We need a plate that closes a pool cleaner's foot from below, lets 4 m³/h in, and carries a turning soft disc and a stretch-on tread pad. From the floor at the disc's centre, x toward the hose end: the foot's four bosses end at z = 12 on radius 44, at 60, 120, 240 and 300 degrees, for 3.5 mm screws; its throat runs from x = -18.5 to 42.2 and is 52.6 mm wide, with side inlets between x = -7 and 13; its flange lies at z = 20.2, with a rim down to z = 19 over the disc's hub. The disc has a 56 mm bore radius and a 4.2 mm thick hub whose underside runs at z = 14; the pad is 64 mm in radius, with a 28 mm wide toe to x = 95 that must stay stiff. Above, a loose wedge, 29.4 mm wide and reaching 70 mm, hangs at 45 degrees from x = 71.5, z = 110.5 and must be caught when the pump stops. It swings in a chamber 30.7 mm wide, which begins above a line from x = 15, z = 58 to x = 31, z = 42. Lifting puts 60 N on the disc; 30,000 a year, outdoors.

The plate is 2.5 mm thick and 62 mm in radius, in injection-moulded ASA, which is rigid and stands the sun. A ring of 55.1 mm radius rises to just under the foot's flange and is the disc's axle, with 0.9 mm of play a side. The plate meets the bosses, so the screws clamp hard on hard. The hub rests on a land at z = 13.8 and keeps 1 mm free under the flange's rim, so they never pinch the disc.

A 3 mm lip centres the plate in the throat. The opening is 28 x 44 mm and set about 13 mm off the throat's middle, away from the hose end, so that the stream meets the wedge off centre and helps it start.

Two cheeks, 3.4 mm thick and 23 mm apart, follow an arc 3 mm beyond the wedge's end and catch it at its edges. They stand behind the side inlets and leave them free. A web to the throat's side braces each one and gives leaves nothing to wrap round. A 22 mm wide toe runs out to x = 92 to back the pad.

CAD program (CadQuery, mm):

```python
"""Baffle plate."""

from math import cos, radians, sin
import cadquery as cq

DRAFT = 1  # degrees, on moulded faces
CORE_DRAFT = 0.6  # in bores and on deep ribs
WALL = 2.5
CEMENT = 0.1  # here the gap under the flange, and the draft of the ring and the land; nothing on this plate is cemented
PLAY = 0.3  # between mouldings that move or click together
LEAD_IN = 0.6
FAR = 150  # reach of a cutter that runs clear of its piece
LEAN = 45
MOUTH_X, MOUTH_Z = 104, 143
TUBES = cq.Location((MOUTH_X, 0, MOUTH_Z), (0, 90 - LEAN, 0))  # the tube frame: its z runs up the cleaner's drive tubes, toward the hose
PIVOT_Z = -46  # in the tube frame, the apex of the flapper, which is the loose wedge
FLAPPER_REACH = 70  # its end is an arc round the pivot, so that it closes no wedge on grit
FLANGE_TOP = 24
FLANGE_T = 3.8
SKIRT_Z = 19
THROAT_FRONT, THROAT_REAR, THROAT_HALF, THROAT_R = -18.5, 42.2, 26.3, 1.5
BOSS_Z = 12
SCREW_CIRCLE, SCREW_ANGLES = 44, (60, 120, 240, 300)
SCREW_HOLE_D = 3.9
BAFFLE_Z, BAFFLE_R = BOSS_Z - WALL, 62
BAFFLE_LIP_H, BAFFLE_LIP_T = 3, 1.5
OPENING_X, OPENING_SIZE = -1, (28, 44)  # set off to the front
AXLE_R, AXLE_WALL, LAND_R, LAND_Z = 55.1, 2.2, 59, 13.8  # the ring that the disc turns on, and the land that it lies on
CHEEK_T, CHEEK_Y, CHEEK_FRONT, CHEEK_REAR, CHEEK_TOP = 3.4, 11.5, 15, 31, 68  # under the flapper's edges, behind the side openings
CHEEK_WEB_TOP = 45  # a web from each to the throat's side braces it, and lets no leaf wrap round it
CHEEK_GAP = 3  # under the flapper while it runs
TOE_TIP, TOE_WIDTH = 92, 22  # the sole is longer under the tubes, which is the way it travels
TOE_TOP = ((BAFFLE_R, BOSS_Z), (66, 9.6), (TOE_TIP + 1, 5.4))
TOE_UNDER = ((LAND_R, BAFFLE_Z), (65, 6), (TOE_TIP + 1, 2.9))


def on_floor(x, z):
    """A point of the tube frame as x, z of the floor's frame."""
    point = (TUBES * cq.Location((x, 0, z))).toTuple()[0]
    return point[0], point[2]


def side_profile(*points):
    return cq.Workplane("XZ").polyline(points).close()


def turned(*points):
    """A body of revolution about z, from its points as radius, z."""
    return side_profile(*points).revolve(360, (0, 0, 0), (0, 1, 0))


def throat_plan(z, grow=0):
    """The throat's outline at its lower end, laid at height z."""
    outline = (
        cq.Sketch()
        .rect(THROAT_REAR - THROAT_FRONT + 2 * grow, 2 * (THROAT_HALF + grow))
        .vertices()
        .fillet(max(THROAT_R + grow, 0.5))
        .reset()
    )
    return cq.Workplane("XY", origin=((THROAT_FRONT + THROAT_REAR) / 2, 0, z)).placeSketch(outline)


BAFFLE_SCREWS = [(SCREW_CIRCLE * cos(radians(a)), SCREW_CIRCLE * sin(radians(a))) for a in SCREW_ANGLES]


def toe(*top):
    """The baffle plate's toe, from its underside up to the given line."""
    tongue = (
        cq.Workplane("XY", origin=(TOE_TIP / 2, 0, 0))
        .slot2D(TOE_TIP, TOE_WIDTH)
        .extrude(SKIRT_Z, taper=-DRAFT)
    )
    side = side_profile(*TOE_UNDER, *top[::-1], (LAND_R, top[0][1])).extrude(TOE_WIDTH, both=True)
    return tongue.intersect(side)


def make_cheeks():
    pivot_x, pivot_z = on_floor(0, PIVOT_Z)
    cheek_x, cheek_y, web_end = (CHEEK_FRONT + CHEEK_REAR) / 2, CHEEK_Y + CHEEK_T / 2, THROAT_HALF - PLAY
    cheeks = (
        cq.Workplane("XY", origin=(0, 0, BOSS_Z))
        .pushPoints([(cheek_x, side * cheek_y) for side in (-1, 1)])
        .rect(CHEEK_REAR - CHEEK_FRONT, CHEEK_T)
        .extrude(CHEEK_TOP - BOSS_Z, taper=CORE_DRAFT)
    )
    webs = (
        cq.Workplane("XY", origin=(0, 0, BOSS_Z))
        .pushPoints([(cheek_x, side * (cheek_y + web_end) / 2) for side in (-1, 1)])
        .rect(WALL, web_end - cheek_y)
        .extrude(CHEEK_WEB_TOP - BOSS_Z, taper=CORE_DRAFT)
    )
    # the flapper drops on this arc when the pump stops
    sweep = (
        cq.Workplane("XZ", origin=(pivot_x, 0, pivot_z))
        .circle(FLAPPER_REACH + CHEEK_GAP)
        .extrude(FAR / 2, both=True)
    )
    return cheeks.union(webs).cut(sweep)


def make_baffle():
    axle_top, inside = FLANGE_TOP - FLANGE_T - CEMENT, AXLE_R - AXLE_WALL
    # plate, with a rim for the foot pad, and the land and the axle for the disc
    baffle = turned(
        (0, BAFFLE_Z), (BAFFLE_R - LEAD_IN, BAFFLE_Z), (BAFFLE_R, BAFFLE_Z + LEAD_IN), (BAFFLE_R, BOSS_Z),
        (LAND_R, BOSS_Z), (LAND_R - CEMENT, LAND_Z), (AXLE_R, LAND_Z),
        (AXLE_R - CEMENT, axle_top - LEAD_IN), (AXLE_R - CEMENT - LEAD_IN, axle_top),
        (inside + PLAY / 2, axle_top), (inside, BOSS_Z), (0, BOSS_Z),
    )
    baffle = baffle.union(toe(*TOE_TOP))
    # lip that locates it in the throat
    lip = throat_plan(BOSS_Z, -PLAY / 2).extrude(BAFFLE_LIP_H, taper=3 * DRAFT)
    lip = lip.cut(throat_plan(BOSS_Z, -PLAY / 2 - BAFFLE_LIP_T).extrude(BAFFLE_LIP_H, taper=-DRAFT))
    baffle = baffle.union(lip).union(make_cheeks())
    opening = (
        cq.Workplane("XY", origin=(OPENING_X, 0, BAFFLE_Z))
        .rect(*OPENING_SIZE)
        .extrude(WALL)
        .edges("|Z")
        .fillet(2)
    )
    screw_holes = (
        cq.Workplane("XY", origin=(0, 0, BAFFLE_Z))
        .pushPoints(BAFFLE_SCREWS)
        .circle(SCREW_HOLE_D / 2)
        .extrude(WALL)
    )
    return baffle.cut(opening).cut(screw_holes)


result = make_baffle()
```
